A battery pool cleaner needs a pump wheel that moves about 54 litres a minute at 3,000 rpm, on 0.038 N·m; a stalled motor gives 0.12 N·m.

Distances are measured down from the shoulder of the motor shaft.

- Shaft below the shoulder: 3 mm across and 12 mm long, the last 7 mm threaded M3, with a flat 1 mm from its axis. Two washers, 7 mm across and 0.5 mm thick, and a lock nut 4 mm high clamp the wheel.
- Seal housing: 16 mm across, 0.8 mm above the shoulder.
- Pump floor: 16.5 mm down, with a 26 mm central inlet.
- The casing's tongue comes within 19.1 mm of the axis, at the pump floor.
- Rotation: clockwise seen from above.
- Filtered pool water, chlorinated, up to 35 °C.
- The nut must be reachable with a socket from below.

Water enters from below through a 26 mm eye and must leave sideways, so I make an open radial wheel: a 2 mm back plate with six vanes hanging from it. Without a front shroud it comes out of a simple two-part mould. Glass-filled PP stays stiff in water and stands chlorine.

The diameter is 30.6 mm, which leaves about 4 mm to the casing's tongue. The vanes are nearly 13 mm high and end 1.2 mm above the pump floor. They trail the clockwise rotation and have 0.7 mm roots. They start about 7 mm from the axis, leaving the middle free for nut and socket.

The hub is 6 mm long. With two washers and the nut, the stack takes 11 of the shaft's 12 mm. The bore has a matching flat. Working torque presses on it with about 38 / 0.75 = 51 N over 6.7 mm², or 8 MPa on average; a stall gives about three times that, even without help from the clamped washers.

The part in CadQuery (millimetres):

```python
"""Impeller. Open, with vanes that trail: it turns clockwise seen from above. The shaft's flat drives it, and a lock nut clamps it between two washers against the shaft's shoulder. That shoulder is at z = 176, and z points up."""

import math
import cadquery as cq

RIB_DRAFT = 0.6
ROOT_R = 0.7
IMPELLER_D = 30
IMPELLER_Z = (160.7, 175.5)
IMPELLER_HUB_Z = 169.5
BLADES = 6
VANE_SHAPE = [(7.4, -0.9, 0), (13.2, 2.2, 8), (12, 9, 0), (10.3, 8.6, 0), (11.3, 3.1, 6), (6.7, 0.7, 0)]
SHAFT_THREAD = (3, 7)
SHAFT_FLAT = 1
SHAFT_PLAY = 0.05


def tan(angle):
    return math.tan(math.radians(angle))


def outline(points, z, inset=0.0):
    """A closed outline at the height z through corners (x, y, radius), listed anticlockwise and moved inward by inset."""
    bends = []
    for before, here, after in zip(points[-1:] + points[:-1], points, points[1:] + points[:1]):
        at = cq.Vector(here[0], here[1], z)
        come = (at - cq.Vector(before[0], before[1], z)).normalized()
        go = (cq.Vector(after[0], after[1], z) - at).normalized()
        turn = math.atan2(come.cross(go).z, come.dot(go))
        left = cq.Vector(-come.y - go.y, come.x + go.x, 0).normalized()
        at = at + left * (inset / math.cos(turn / 2))
        r = here[2] and here[2] - math.copysign(1, turn) * inset
        reach, rise = r * abs(math.tan(turn / 2)), math.copysign(r / math.cos(turn / 2) - r, turn)
        bends.append((at - come * reach, at + left * rise, at + go * reach, r))
    edges = []
    for (start, middle, end, r), following in zip(bends, bends[1:] + bends[:1]):
        if r:
            edges.append(cq.Edge.makeThreePointArc(start, middle, end))
        edges.append(cq.Edge.makeLine(end, following[0]))
    return cq.Wire.assembleEdges(edges)


def block(points, z0, z1, draft):
    """The outline at z0, drawn up or down to z1; it narrows on the way by the draft."""
    ends = [outline(points, z0), outline(points, z1, abs(z1 - z0) * tan(draft))]
    return cq.Workplane(obj=cq.Solid.makeLoft(ends, True))


def boss(end, root, d):
    """A boss of the diameter d at its free end."""
    height = root - end
    return cq.Workplane(obj=cq.Solid.makeCone(d / 2, d / 2 + height * tan(RIB_DRAFT), height, cq.Vector(0, 0, end)))


low, high = IMPELLER_Z
impeller = cq.Workplane("XY", origin=(0, 0, high - 2)).circle(IMPELLER_D).extrude(2)
impeller = impeller.union(boss(IMPELLER_HUB_Z, high - 1, 8))

vane = block(VANE_SHAPE, high - 1, low, RIB_DRAFT)
for k in range(BLADES):
    impeller = impeller.union(vane.rotate((0, 0, 0), (0, 0, 1), 360 * k / BLADES))

# The roots of the hub and the vanes, without the disc's rim
roots = cq.selectors.BoxSelector(
    (-IMPELLER_D + 5, -IMPELLER_D + 5, high - 2.2),
    (IMPELLER_D - 5, IMPELLER_D - 5, high - 1.8),
    boundingbox=True,
)
impeller = impeller.edges(roots).fillet(ROOT_R)

base = cq.Workplane("XY", origin=(0, 0, low))
impeller = impeller.intersect(base.circle((IMPELLER_D + 0.6) / 2).extrude(high - low))

bore_r = SHAFT_THREAD[0] / 2 + SHAFT_PLAY
flat_x = SHAFT_FLAT + SHAFT_PLAY
flat_y = math.sqrt(bore_r**2 - flat_x**2)
bore = (
    base.moveTo(flat_x, flat_y)
    .threePointArc((-bore_r, 0), (flat_x, -flat_y))
    .close()
    .extrude(high - low)
)

result = impeller.cut(bore)
```
